Two masts guide a dredge's pump sled as it goes up and down below the float. I need 40 a year. Datum is the mast's foot. It stands in a socket with a 49 mm bore, 190 mm deep, held by an M12 bolt running fore and aft at 155 mm. It slides through plastic bushes bored 49.5 mm. A stop collar, bored 49 mm and 50 mm high, sits with its lower face at 5,860 mm and has an M12 bolt through its middle. In the lowest position the bushes are 4,390 mm above the socket's mouth. There each mast carries 0.325 kN fore and aft in normal work, and 0.9 kN if the float is caught. Either pull starts at the sled, 230 mm below the socket's mouth, and either end may have to hold the moment. The mast must not stay bent. For transport two people have to be able to carry it. Wet, gritty, in the sun.

The bores fix the diameter at 48 mm; wall and steel are open. With an 8 mm wall the section modulus is 8,713 mm³. Normal work gives 0.325 kN x 4,620 mm / 8,713 = 172 MPa. A caught float gives 0.9 kN x 4,620 mm / 8,713 = 477 at the lower bush. S355 would stay bent, so I take 42CrMo4 tube, sold quenched and tempered, with a yield of 650 MPa.

The socket bolt's 12.5 mm hole lies in the plane of bending. There, 35 mm below the socket's mouth, the net section can reach about 580 MPa if the sled's end holds the moment. That holds, but with little in hand, and it is the place to inspect.

Sawn to 5,930 mm, the mast ends 20 mm above the collar. The second 12.5 mm hole is at 5,885 mm, the collar's middle. It weighs 47 kg, a load for two. Paint protects it; it needs no machining beyond the two holes.

The model, in FreeCAD:

```python
"""Mast."""

import FreeCAD as App
import Part
from FreeCAD import Vector

AFT = Vector(0, 1, 0)
POST_BOX = (60, 60, 6, 9)
SIDE_BOX = (60, 40, 5, 8)
RUNNER_TUBE = (60, 5)
MAST_TUBE = (48, 8)
STROKE, RISE = 4390, 1400
MAST_TOP = 6100
GUIDE_TOP = 3040
COLLAR_Z = GUIDE_TOP + STROKE - RISE
COLLAR_HEIGHT = 50
SLED_T = 10
BAR_UNDER = RUNNER_TUBE[0] + SIDE_BOX[1]
SLED_TOP = BAR_UNDER + POST_BOX[1] + SLED_T
MAST_BOLT_Z = 325


def tube(diameter, wall, length):
    outer = Part.makeCylinder(diameter / 2, length)
    inner = Part.makeCylinder(diameter / 2 - wall, length)
    return outer.cut(inner)


mast = tube(*MAST_TUBE, MAST_TOP - SLED_TOP)
for z in (MAST_BOLT_Z, COLLAR_Z + COLLAR_HEIGHT / 2):
    hole = Part.makeCylinder(12.5 / 2, 2 * MAST_TUBE[0], Vector(0, -MAST_TUBE[0], z - SLED_TOP), AFT)
    mast = mast.cut(hole)

result = mast
Part.show(result)
```
